- The last piece of a robot arm, on which users bolt grippers and tools.
- Datum: the last reducer's output face and axis; angles from its locating pin.
- Tool side, ISO 9409-1-50-4-M6: 63 mm outside, 31.5 mm recess 6 mm deep, four M6 threads on a 50 mm circle at 0°, 90°, 180° and 270°, a 6 mm pin hole on that circle at 45°.
- Reducer side: 20 mm recess, 4 mm deep; eight M4 threads, 8 mm deep, on a 42 mm circle from 22.5°; a 3 mm pin, 14 mm off the axis.
- The tool face may stand at most 15 mm out, since each millimetre adds to the wrist's load.
- A setting gauge enters a 4 mm radial hole at 135°, 6 mm out.
- Loads: 200 N, 25 N m bending at the tool face, 44 N m peak twist.
- Coolant; tools are changed often; 300 a year.

Users screw tools on and off here for years, so the threads are in C45 steel. The flange is turned, drilled and blackened.

It is 12 mm thick: the standard's 6 mm recess, and a 6 mm web behind it. The reducer's eight M4 screws go in from the tool side. Their 6 mm counterbores put the heads 2 mm below the face and leave 6 mm under them. They stand midway between the M6 threads and the pin hole, with 2.8 mm of metal to either.

The M6 threads are blind: 8 mm deep, in holes drilled to 10 mm, with 1.1 mm of steel left under the drill's point. The reducer's face lies behind them, and if they ran right through, a tool screw that entered more than 12 mm would push the flange off the reducer. Now a long screw jams at the end of its thread, and the flange stays tight. The tool would still be loose, so the user's manual must limit the screws to 7 mm, which is more thread than the 5 mm of an M6 nut.

A 19.97 mm spigot centres the flange in the reducer. The 3 mm pin enters a radial slot, so it sets the angle without fighting the spigot.

At 6 kN a screw and friction of 0.15, the joint holds 8 × 6 kN × 0.15 × 21 mm = 151 N m against 44.

The model, in CadQuery:

```python
"""Tool flange. ISO 9409-1-50-4-M6."""

import math
import cadquery as cq


def polar(r, angle):
    return r * math.cos(math.radians(angle)), r * math.sin(math.radians(angle))


def ring_of(d, count, start=0):
    return [polar(d / 2, start + 360 * k / count) for k in range(count)]


HAND = 115  # wrist centre to the flange's face
CLEARANCE = 4.5  # ISO 273, medium, for M4
COUNTERBORE = 8
LEAD_IN = 0.5  # chamfer on bores, spigots and shaft ends
ZERO_PIN = 4  # a two-pin gauge enters these holes when the axis is at zero
SLIP = 0.03  # a spigot is this much under its H7 bore
GEAR_OUT = 12  # the reducer's output face, from its seat
GEAR_RECESS = 20
GEAR_DOWEL = (3, 14)  # diameter, radius
DOWEL_FLOAT = 0.5  # a dowel that clocks a link is free by so much toward the pilot and away from it
J6_SEAT = -91
J6_ZERO = 135  # where the gauge goes
TOOL_D = 63  # ISO 9409-1-50-4-M6
TOOL_RECESS = (31.5, 6)
TOOL_HOLES = ring_of(50, 4)
TOOL_PIN = polar(25, 45)

TOOL_THICK = HAND + J6_SEAT - GEAR_OUT


def blind_hole(d, depth, core, drill):
    """A hole down from the tool face, its core ending in a drill's point of 140 degrees."""
    tip = drill + core / 2 * math.tan(math.radians(20))
    return (
        cq.Workplane("XZ", origin=(0, 0, TOOL_THICK))
        .polyline([(0, -tip), (core / 2, -drill), (core / 2, -depth), (d / 2, -depth), (d / 2, 0), (0, 0)])
        .close()
        .revolve(360, (0, 0, 0), (0, 1, 0))
    )


bore = 10 / 2
spigot = (GEAR_RECESS - SLIP) / 2
rim = TOOL_D / 2
recess, deep = TOOL_RECESS[0] / 2, TOOL_RECESS[1]
floor = TOOL_THICK - deep

# The profile runs up the outside and down the bore; square outside corners get a lead-in
flange = (
    cq.Workplane("XZ")
    .polyline([
        (bore, -3 + LEAD_IN), (bore + LEAD_IN, -3),
        (spigot - LEAD_IN, -3), (spigot, -3 + LEAD_IN),
        (spigot, 0),
        (rim - LEAD_IN, 0), (rim, LEAD_IN),
        (rim, TOOL_THICK - LEAD_IN), (rim - LEAD_IN, TOOL_THICK),
        (recess + LEAD_IN, TOOL_THICK), (recess, TOOL_THICK - LEAD_IN),
        (recess, floor),
        (bore + LEAD_IN, floor), (bore, floor - LEAD_IN),
    ])
    .close()
    .revolve(360, (0, 0, 0), (0, 1, 0))
)

# Clearance holes right through, counterbored for the heads
flange = (
    flange.copyWorkplane(cq.Workplane("XY", origin=(0, 0, TOOL_THICK)))
    .pushPoints(ring_of(42, 8, 22.5))
    .cboreHole(CLEARANCE, COUNTERBORE, 6)
)

# M6, blind, so that a long tool screw can't push the flange off the reducer
tapped = blind_hole(6, 8, core=5, drill=10)
for x, y in TOOL_HOLES:
    flange = flange.cut(tapped.translate((x, y, 0)))

reamed = blind_hole(6, 7, core=5.8, drill=8)
flange = flange.cut(reamed.translate((*TOOL_PIN, 0)))

# A radial slot for a dowel: its flanks clock the link, and the pilot alone centres it
wide = GEAR_DOWEL[0] + SLIP
dowel_slot = (
    cq.Workplane("XY")
    .center(GEAR_DOWEL[1], 0)
    .slot2D(wide + 2 * DOWEL_FLOAT, wide)
    .extrude(3.5)
)
flange = flange.cut(dowel_slot)

# Drilled flat-bottomed and reamed, in a jig that locates on the joint's dowel
zero_hole = (
    cq.Workplane(cq.Plane(
        origin=(*polar(rim, J6_ZERO), TOOL_THICK / 2),
        xDir=(0, 0, 1),
        normal=(*polar(1, J6_ZERO), 0),
    ))
    .workplane(offset=0.5)
    .circle(ZERO_PIN / 2)
    .extrude(-4.5)
)
flange = flange.cut(zero_hole)

result = flange
```
